Under a field robot's nose an 8 mm bar runs across between its two front wheel drives. This part steadies the bar from the chassis plate above when clods hit it.

- Datum: the point on the plate's underside straight above the bar. x runs along the bar, y backward, z up.
- The bar's axis lies at z = −45.5.
- One M4 screw comes down through the plate at x = −16, y = 0. Nobody can hold a nut from below.
- A flat cover wall stands behind the bar at y = +8.5, from z = 0 down to the bar's axis; below that it curves away.
- A clod can push the bar backward with 95 N.
- Nothing may hang lower than z = −93, for ground clearance.
- Mud, stones and rain; ten a year.

A bent steel strip takes knocks and costs one laser cut and one bend. I use 3.04 mm S235, zinc plated with a yellow passivation. The foot carries a clinched nut for the screw, so nothing has to be held from below.

The leg is 22 mm wide. Centred on the bar it would reach y = +11 and run into the cover, so I set the strip 3 mm forward; its rear edge then clears the wall by 0.5 mm. The bar passes through an 8.5 mm hole.

At 95 N the moment at the plate is 95 × 45.5 = 4.3 N m. Across its width the leg sees only 18 MPa. The foot is worse off, because it is twisted: about 70 MPa if the screw alone held it, still low for this steel. The leg runs down to z = −82, with its lower corners rounded.

CAD program (CadQuery, mm):

```python
"""Tie stay. The origin lies over the tie bar; the strip stands a little ahead of it, clear of the cover."""

import cadquery as cq

THICK = 3.04
CLINCH_HOLE = 5.4
ANGLE_WALL = 2
BOTTOM_Z = 149
FLOOR_Z = BOTTOM_Z + ANGLE_WALL
WHEEL_D = 205
AXLE_Z = WHEEL_D / 2
CARRIER_ROOF = FLOOR_Z - THICK - AXLE_Z
TIE_D = 8
STAY_W = 22
STAY_L = 82
STAY_FOOT = 24
STAY_SCREW = 16
STAY_AHEAD = 3

result = (
    cq.Workplane("XZ", origin=(0, -STAY_AHEAD, 0))
    .moveTo(-STAY_FOOT, 0)
    .lineTo(-2 * THICK, 0)
    .tangentArcPoint((0, -2 * THICK), relative=False)
    .lineTo(0, -STAY_L)
    .lineTo(-THICK, -STAY_L)
    .lineTo(-THICK, -2 * THICK)
    .tangentArcPoint((-2 * THICK, -THICK), relative=False)
    .lineTo(-STAY_FOOT, -THICK)
    .close()
    .extrude(STAY_W / 2, both=True)
    .faces("<Z")
    .edges("|X")
    .fillet(3)
    .faces(">Z")
    .workplane(origin=(-STAY_SCREW, 0, 0))
    .hole(CLINCH_HOLE, THICK)
    .faces(">X")
    .workplane(origin=(0, 0, -CARRIER_ROOF))
    .hole(TIE_D + 0.5, THICK)
)
```
